Two signal sockets are clamped to this plate, then soldered to their board, and the whole closes a 123 x 20 mm hatch in a pump controller's rear panel from outside. From the hatch's lower left corner, seen from outside, a 34-way socket goes in from the front at (45.5, 10.5), with a 31.2 x 7.8 mm neck, tails reaching 9.5 mm below centre and M3 studs 40 mm apart; a DE-9 socket with a 6 mm shell sits behind at (100.5, 10), and the panel has M3 threads at (-5.5, 3), (128.5, 3), (44.2, 28) and (-5.5, 28). Room ends at the case floor at y = -4.5, 9 mm fan washers at (52.75, 26.25) and (124.25, 26.25), and connector flanges above y = 36 and right of x = 134; the plate is wiped with alcohol, must measure 0.1 ohm or less to earth, and is needed 2,000 times a year.

The fan washers decide the outline. They reach down to y = 21.75, so the right-hand part stops at 21, which still laps the hatch by 1 mm. The upper threads lie at y = 28, so the left-hand part rises to 35 and the plate becomes an L. Its step passes the nearer washer by 0.55 mm.

It is laser-cut from 1 mm stainless 304, which stands alcohol without paint, so bare metal meets the panel. At 1 mm, 5 of the 6 mm of DE-9 shell still stand out for the plug.

The 34-way socket needs more than its neck's height, because its tails must pass too. From neck top to tail tip is 3.9 + 9.5 = 13.4 mm, so the opening is 13.8 mm high. The socket goes in lifted, then drops to its place.

The DE-9 opening is a tapered 20 x 10.6 mm, with 3.2 mm holes 25 mm apart for its posts. The M3 holes are 3.6 mm, and the outer corners are rounded to 1.5 mm.

CAD program (FreeCAD, mm):

```python
"""Interface plate, its outer face up (+z). The hatch's lower left corner is at x = -82, y = 18."""

import math

import FreeCAD as App
import Part
from FreeCAD import Vector

SHEET = 1.5
FOOT_H = 12
BOTTOM = FOOT_H
FLOOR = BOTTOM + SHEET
M3_CLEAR = 3.6
PANEL_BOTTOM = FLOOR + 0.5
PLATE_T = 1
PLATE_OUTLINE = [(-91.5, PANEL_BOTTOM), (50, PANEL_BOTTOM), (50, 39), (-34.3, 39), (-34.3, 53), (-91.5, 53)]
PLATE_SCREWS = [(-87.5, 21), (46.5, 21), (-37.8, 46), (-87.5, 46)]
REMOTE_AT, RS485_AT = (-36.5, 28.5), (18.5, 28)
LUG_PITCH = 40
REMOTE_OPENING = (32, 13.8)
D_POSTS = 25


def rounded_prism(points, radius):
    """A polygon as thick as the plate, with its corners rounded."""
    corners = [Vector(x, y, 0) for x, y in points]
    prism = Part.Face(Part.makePolygon(corners + corners[:1])).extrude(Vector(0, 0, PLATE_T))
    upright = [e for e in prism.Edges if e.BoundBox.ZLength > PLATE_T / 2]
    return prism.makeFillet(radius, upright)


def hole(x, y, radius):
    return Part.makeCylinder(radius, PLATE_T, Vector(x, y, 0))


def d_shape(width, height, radius):
    top = width / 2
    bottom = top - height / math.tan(math.radians(80))
    return rounded_prism(
        [(-bottom, -height / 2), (bottom, -height / 2), (top, height / 2), (-top, height / 2)], radius
    )


def d_cutout():
    """For a DE-9 that its posts draw against the back of a panel."""
    return Part.makeCompound([
        d_shape(20, 10.6, 2.8),
        hole(-D_POSTS / 2, 0, 1.6),
        hole(D_POSTS / 2, 0, 1.6),
    ])


plate = rounded_prism(PLATE_OUTLINE, 1.5)

x, y = REMOTE_AT
w, h = REMOTE_OPENING
opening = [
    (x - w / 2, y - h / 2),
    (x + w / 2, y - h / 2),
    (x + w / 2, y + h / 2),
    (x - w / 2, y + h / 2),
]
plate = plate.cut(rounded_prism(opening, 0.5))
for side in (-1, 1):
    plate = plate.cut(hole(x + side * LUG_PITCH / 2, y, M3_CLEAR / 2))

plate = plate.cut(d_cutout().translated(Vector(*RS485_AT, 0)))

for x, y in PLATE_SCREWS:
    plate = plate.cut(hole(x, y, M3_CLEAR / 2))

result = plate
Part.show(result)
```
